The driver of a ride-on screed sits on a sheet-metal box over the battery and hydraulics. This is the box's left wall.

Datum: its lower rear corner; y forward, z up, in mm.

- It stands on the frame's edge along z = 0, from y = 0 to 736.
- The box's lid meets it at z = 162 from y = 736 back to 120, then climbs to y = 93, z = 383.
- Above z = 383 the side leans inward, to meet a roof 45 mm further in at z = 433, from y = 0 to 87.
- M6 threads in the frame, flush behind the wall: (20, 27), (20, 160), (20, 260), (503, 27), (708, 27).
- Battery gas and warm air must escape: at least 140 cm² open, no gap wider than 6 mm.
- It shares the driver's 1,000 N with the other walls.
- Rain, washing and boots; 200 a year.

The lid's line and the frame's edge already draw most of the outline: a low wall under the seat with a tall strip at its rear. I make both, with the leaning shoulder, from one 2 mm sheet of DC01. A single bend of about 42° forms the shoulder, so no weld is needed along that visible edge.

At 2 mm the sheet carries its share of the driver's weight edge-on with ease and resists boots. DC01 bends cleanly and takes powder coating well.

For air I cut 208 slots of 16 × 5 mm, which open 166 cm². They stand in eight double columns in the low wall. Short slots leave webs between them, so the sheet stays stiff, and 5 mm keeps fingers out.

Five 6.6 mm holes match the frame's threads. The whole box then lifts off when its screws are out.

CAD program (build123d, mm):

```python
"""Box side left, drawn where it stands on the machine: x to the driver's right, y forward, z up.
The brief's datum, the lower rear corner, lies at y = 312, z = 908; the wall's inner face is at x = -451."""

import math
from build123d import *

HALF, PLATE_T, SKIN_T = 455, 4, 2
INNER = HALF - PLATE_T
CORNER = 45
BELT_Z = 908
FRONT_Y = 1050
COWL_HOLES = [(332, 935), (332, 1068), (332, 1168)]
TAB_YS = (815, 1020)
TAB_Z = 935
TOP_Z = 1345
SHOULDER_Z = 1291
COWL_Y = 312
COWL_FOOT_Y = 432
COWL_TOP_Y = 399
BOX_Z = 1072
CLEAR = {4: 4.5, 5: 5.5, 6: 6.6, 8: 9, 10: 11, 12: 13.5, 14: 15.5, 16: 17.5}  # clearance holes to ISO 273
CUT = Mode.SUBTRACT


def circles(d, spots=((0, 0),), plane=Plane.XY):
    return Sketch([plane * Pos(*p) * Face(Wire.make_circle(d / 2)) for p in spots])


def rectangles(w, h, spots, plane=Plane.XY):
    return Sketch([plane * Pos(*p) * Face.make_rect(w, h) for p in spots])


def vents(groups, rows, plane, length=16, pitch=10):
    """Groups of two columns of short slots."""
    return rectangles(length, 5, [(u + a * (length + 4) / 2, v + (k - (rows - 1) / 2) * pitch) for u, v in groups for a in (-1, 1) for k in range(rows)], plane)


def row(count, pitch, u=0, v=0):
    return [(u + (k - (count - 1) / 2) * pitch, v) for k in range(count)]


def set_back(corners, normal, backs):
    """A facet with each edge moved inward by its own amount."""
    count = len(corners)
    inward = [normal.cross(corners[(i + 1) % count] - corners[i]).normalized() for i in range(count)]
    straight = [inward[i - 1].dot(inward[i]) > 1 - 1e-9 for i in range(count)]
    backs = [max(backs[i], backs[i - 1] * straight[i], backs[(i + 1) % count] * straight[(i + 1) % count]) for i in range(count)]
    points = []
    for i, corner in enumerate(corners):
        m, n, c = inward[i - 1], inward[i], inward[i - 1].dot(inward[i])
        points.append(corner + n * backs[i] if straight[i] else corner + (m * (backs[i - 1] - c * backs[i]) + n * (backs[i] - c * backs[i - 1])) / (1 - c * c))
    return points


def folded(facets, t, r, out, gap=0.5):
    """Sheet metal. The facets are one face of the sheet with sharp corners, and the metal lies toward out from the first.
    Each further facet is bent, with inside radius r, from the first one that shares an edge with it; other shared edges are open corners."""
    facets = [[Vector(p) for p in f] for f in facets]
    edges = lambda f: list(zip(f, f[1:] + f[:1]))
    normal = lambda f: sum((a.cross(b) for a, b in edges(f)), Vector()).normalized()
    shared = lambda f, g: [(i, j) for i, (a, b) in enumerate(edges(f)) for j, (c, d) in enumerate(edges(g)) if min((a - d).length + (b - c).length, (a - c).length + (b - d).length) < 1e-3]
    if normal(facets[0]).dot(Vector(out)) < 0:
        facets[0].reverse()
    backs, bends = [[0] * len(f) for f in facets], []
    for k in range(1, len(facets)):
        parent, *others = [p for p in range(k) if shared(facets[p], facets[k])]
        i, j = shared(facets[parent], facets[k])[0]
        if (facets[parent][i] - facets[k][j]).length < 1e-3:
            facets[k].reverse()
            i, j = shared(facets[parent], facets[k])[0]
        (a, b), n, m = edges(facets[parent])[i], normal(facets[parent]), normal(facets[k])
        convex = n.cross(m).dot(b - a) > 0
        radius, angle = r if convex else r + t, n.get_angle(m)
        backs[parent][i] = backs[k][j] = radius * math.tan(math.radians(angle / 2))
        bends.append((parent, i, k, j, -radius if convex else radius, angle))
        for p in others:
            i, j = shared(facets[p], facets[k])[0]
            backs[p][i] = backs[k][j] = gap
    flats = [set_back(f, normal(f), b) for f, b in zip(facets, backs)]
    with BuildPart() as sheet:
        for f in flats:
            extrude(Face(Wire.make_polygon(f)), amount=t, dir=normal(f))
        for parent, i, k, j, radius, angle in bends:
            (a, b), (d, c), n = edges(flats[parent])[i], edges(flats[k])[j], normal(flats[parent])
            way = (b - a).normalized()
            a, b = a + way * max(0, (c - a).dot(way)), b + way * min(0, (d - b).dot(way))
            revolve(Face(Wire.make_polygon([a, b, b + n * t, a + n * t])), Axis(a + n * radius, way * (1 if radius < 0 else -1)), angle)
    return sheet.part


COWL_Z, COWL_X = TOP_Z - PLATE_T, INNER - CORNER
COWL_KNEE_Y = COWL_TOP_Y + (COWL_FOOT_Y - COWL_TOP_Y) * (COWL_Z - SHOULDER_Z) / (COWL_Z - BOX_Z + SKIN_T)
BOX_FRONT, BOX_TOP = FRONT_Y - SKIN_T, BOX_Z - SKIN_T  # inside faces
BOX_HOLES = COWL_HOLES + [(y, TAB_Z) for y in TAB_YS]
s = -1
top = [(BOX_FRONT, BOX_TOP)]

wall = [(COWL_Y, SHOULDER_Z), (COWL_Y, BELT_Z), (BOX_FRONT, BELT_Z), *top, (COWL_FOOT_Y, BOX_TOP), (COWL_KNEE_Y, SHOULDER_Z)]
shoulder = [(s * INNER, *wall[0]), (s * INNER, *wall[-1]), (s * COWL_X, COWL_TOP_Y, COWL_Z), (s * COWL_X, COWL_Y, COWL_Z)]
with BuildPart() as p:
    add(folded([[(s * INNER, *c) for c in wall], shoulder], SKIN_T, 3, (s, 0, 0)))
    extrude(circles(CLEAR[6], BOX_HOLES, Plane.YZ), amount=s * HALF, mode=CUT)
    if s < 0:
        extrude(vents(row(8, 45, 603, 986), 13, Plane.YZ), amount=-HALF, mode=CUT)

result = p.part
```
